- Needed: 500 a year, two for each machine.
- One holds a 1.5 mm speaker grille on the front of a plastic cover; the other holds a 2 mm fuse lid on a sponge gasket at the rear. The same part must do both.
- Datum: centre of the panel. Both panels are 104 x 84 mm with 6 mm corners.
- Screws: M3 x 10 at (±46, ±36), into inserts with 4.5 mm of thread directly under the panel.
- The grille's slots fill the middle 69 x 47 mm and must stay open.
- The pressure has to reach the gasket between screws that are 92 mm apart.
- Seen and touched by hospital staff, wiped daily, and lit by UV-C.

It works as a clamp ring, so it must be stiffer than the panels under it. I laser cut it from 4 mm 5052 sheet and powder coat it in the cover's colour. Aluminium does not age under UV-C. The powder coat does: it will chalk and fade in time, though the frame under it keeps its strength. Once it chalks, the frame must come off its four screws and be stripped and coated again.

The thickness also lets one screw serve both places. Of its 10 mm, 4 mm over the lid and 4.5 mm over the grille reach into the 4.5 mm insert, so it never passes through.

The outline matches the panels. An 8 mm rim leaves an 88 x 68 mm window, clear of the grille's slots. The window's corners have an 8 mm radius, which leaves 4.4 mm of metal inside each 3.4 mm screw hole. A sharp corner would leave 1.1 mm, just where the force enters.

Laser cutting alone would leave the edges square and sharp where hands and cloths pass. So the outer face has a 0.5 mm chamfer round the outline and the window, cut before coating. At that face it narrows the 4.4 mm of metal inside each screw hole to 3.9 mm.

CAD program (CadQuery, mm):

```python
"""Inset frame."""

import cadquery as cq

INSET_W, INSET_H, INSET_RIM, INSET_FRAME_T, INSET_SCREW_IN = 104, 84, 8, 4, 6
EDGE_BREAK = 0.5  # chamfer on the cut edges that a hand meets
CLEAR = {3: 3.4, 4: 4.5, 5: 5.5, 6: 6.6, 8: 9}  # clearance holes


def corners(x, y):
    return [(-x, -y), (x, -y), (x, y), (-x, y)]


INSET_SCREWS = corners(INSET_W / 2 - INSET_SCREW_IN, INSET_H / 2 - INSET_SCREW_IN)

window = (
    cq.Workplane("XY")
    .rect(INSET_W - 2 * INSET_RIM, INSET_H - 2 * INSET_RIM)
    .extrude(INSET_FRAME_T)
    .edges("|Z")
    .fillet(INSET_RIM)
)

frame = (
    cq.Workplane("XY")
    .rect(INSET_W, INSET_H)
    .extrude(INSET_FRAME_T)
    .edges("|Z")
    .fillet(INSET_SCREW_IN)
    .cut(window)
    .faces(">Z")
    .edges()  # the outer face's outline and window
    .chamfer(EDGE_BREAK)
    .faces(">Z")
    .workplane(origin=(0, 0, 0))
    .pushPoints(INSET_SCREWS)
    .hole(CLEAR[3])
)

result = frame
```
